Needed: the rotating housing of a drone motor, 240 a year. It carries the magnets and drives the propeller at up to 5,500 rpm, 2.5 N m and 86 N of lift. Heights count from the motor's foot.

- Magnet ring: 69.54 mm outside, from 6 to 24 mm, to be bonded in.
- Stator inside it: 62 mm across, windings up to 25.5 mm. It needs cooling.
- Shaft: 10.02 mm seat from 24 mm up to a 12 mm head, whose underside is at 38 mm. The upper bearing ends at 24 mm.
- Propeller hub: 7 mm thick, underside at 31 mm, with a 16 mm centring bore. Four M3 screws at ±6.5 and ±12.5 mm reach 5 mm below it.
- The pod below is 72 mm across and ends at 1 mm.

Rain and dust reach it.

Magnets, shaft and propeller must run true to each other, so I turn the piece from 6061 with the hollow, the ring's bore and the shaft's seat cut in one chucking. The boss and the face round it, which locate the propeller, lie on the other side: I turn them afterwards on an arbor in the finished seat.

The skirt is 72 mm outside, flush with the pod, and bored 69.6 mm: a 1.2 mm wall round the magnet ring. A 1.5 mm step at 24 mm sets the ring's height. The skirt starts at 2.5 mm, which leaves 1.5 mm to the pod.

The roof's underside is at 26 mm, 0.5 mm above the windings. It is 5 mm thick in the middle, exactly what the propeller screws reach, and falls away toward the rim.

A boss 15.96 mm across rises to 38 mm. It centres the propeller and also makes the shaft's seat 12 mm long, where the roof alone would give 5 mm. Six 9 mm holes vent the windings. The skin is anodised with the seats masked.

CAD program (CadQuery, mm):

```python
"""Bell. The motor's foot, from which the brief counts heights, lies at z = 10 here."""

from math import cos, radians, sin
import cadquery as cq

LEAD_IN = 0.5
POD_D = 72
BASE_Z = 10
BASE_T = 6
STATOR_L = 18
STATOR_Z = BASE_Z + BASE_T
STATOR_TOP = STATOR_Z + STATOR_L
BELL_FROM, BELL_ROOF, BELL_TOP, BELL_BORE, BELL_PAD_D, BELL_FALL = 12.5, 36, 41, 69.6, 36, 2.5
BELL_VENT_R, BELL_VENT_D = 26, 9
SEAT_D = 10
PILOT_D, PILOT_PLAY, PILOT_TOP = 16, 0.04, 48  # the bell's boss makes the shaft's seat 12 long and centres the propeller
PROP_SCREW = (6.5, 12.5)


def polar(r, angle):
    return r * cos(radians(angle)), r * sin(radians(angle))


def ring_of(r, angles):
    return [polar(r, a) for a in angles]


def corners(x, y):
    return [(i * x, j * y) for i in (-1, 1) for j in (-1, 1)]


PROP_SCREWS = corners(*PROP_SCREW)
BELL_VENTS = ring_of(BELL_VENT_R, range(30, 360, 60))
BELL_BOSS = [(PILOT_D / 2 - LEAD_IN, PILOT_TOP), ((PILOT_D - PILOT_PLAY) / 2, PILOT_TOP - LEAD_IN), ((PILOT_D - PILOT_PLAY) / 2, BELL_TOP)]
BELL_OUTSIDE = [(BELL_PAD_D / 2, BELL_TOP), (POD_D / 2 - 1, BELL_TOP - BELL_FALL), (POD_D / 2, BELL_TOP - BELL_FALL - 1), (POD_D / 2, BELL_FROM)]
BELL_INSIDE = [(BELL_BORE / 2 + 0.3, BELL_FROM), (BELL_BORE / 2, BELL_FROM + 0.3), (BELL_BORE / 2, STATOR_TOP), (BELL_BORE / 2 - 1.5, STATOR_TOP), (BELL_BORE / 2 - 1.5, BELL_ROOF)]

result = (
    cq.Workplane("XZ")
    .polyline([*BELL_BOSS, *BELL_OUTSIDE, *BELL_INSIDE, (SEAT_D / 2, BELL_ROOF), (SEAT_D / 2, PILOT_TOP)])
    .close()
    .revolve(360, (0, 0, 0), (0, 1, 0))
    .copyWorkplane(cq.Workplane("XY", origin=(0, 0, PILOT_TOP)))
    .pushPoints(PROP_SCREWS)
    .hole(3)
    .pushPoints(BELL_VENTS)
    .hole(BELL_VENT_D)
)
```
